The robot carries a warning flag on a glass-fibre rod, 5 mm thick. We need the piece that joins the rod to the mount on the robot's side.

The mount has an upright hole, 10.2 mm wide and 22 mm deep, and round its mouth a flat of 15 mm, sunk up to 1 mm into the mount's round top. Heights count up from this flat. The flag's tip is at 671 mm. The rod must not start higher than 70 mm and should be held over at least 25 mm.

People will bend the flag: allow 10 N sideways at the tip. It stands in rain and sun, in plain view, so it should look finished. Only 100 a year are wanted.

At the mount's mouth, 10 N at 671 mm bends a 10 mm spigot with 6.7 N m, or 68 MPa. The thin rim round the rod would see about 240 MPa if it took the bending alone. Aluminium 6061-T6 bears both; a plain plastic would not. Everything is round, so it is turned from both ends and painted.

The spigot is 20 mm long with a small chamfer and is glued into the hole. Above it a 14 mm collar stands on the mount's flat.

The body swells to 24 mm and then tapers over a total height of 88 mm to 7 mm at the top, so it runs almost smoothly into the rod. A hole 5.1 mm wide and 30 mm deep takes the rod with glue. The rod then starts at 58 mm, below the limit of 70 mm.

The part in CadQuery (millimetres):

```python
"""Flag foot."""

import cadquery as cq

ROD_D = 5
FLAG_FOOT_L = 88

foot = (
    cq.Workplane("XZ")
    .moveTo(0, FLAG_FOOT_L)
    .lineTo(7 / 2, FLAG_FOOT_L)
    .lineTo(10 / 2, 62)
    .lineTo(21 / 2, 40)
    .radiusArc((21 / 2, 24), 22)
    .lineTo(14 / 2, 4)
    .lineTo(14 / 2, 0)
    .lineTo(10 / 2, 0)
    .lineTo(10 / 2, -19.5)
    .lineTo(9 / 2, -20)
    .lineTo(0, -20)
    .close()
    .revolve(360, (0, 0), (0, 1))
    .faces(">Z")
    .workplane()
    .hole(ROD_D + 0.1, 30)
)

result = foot
```
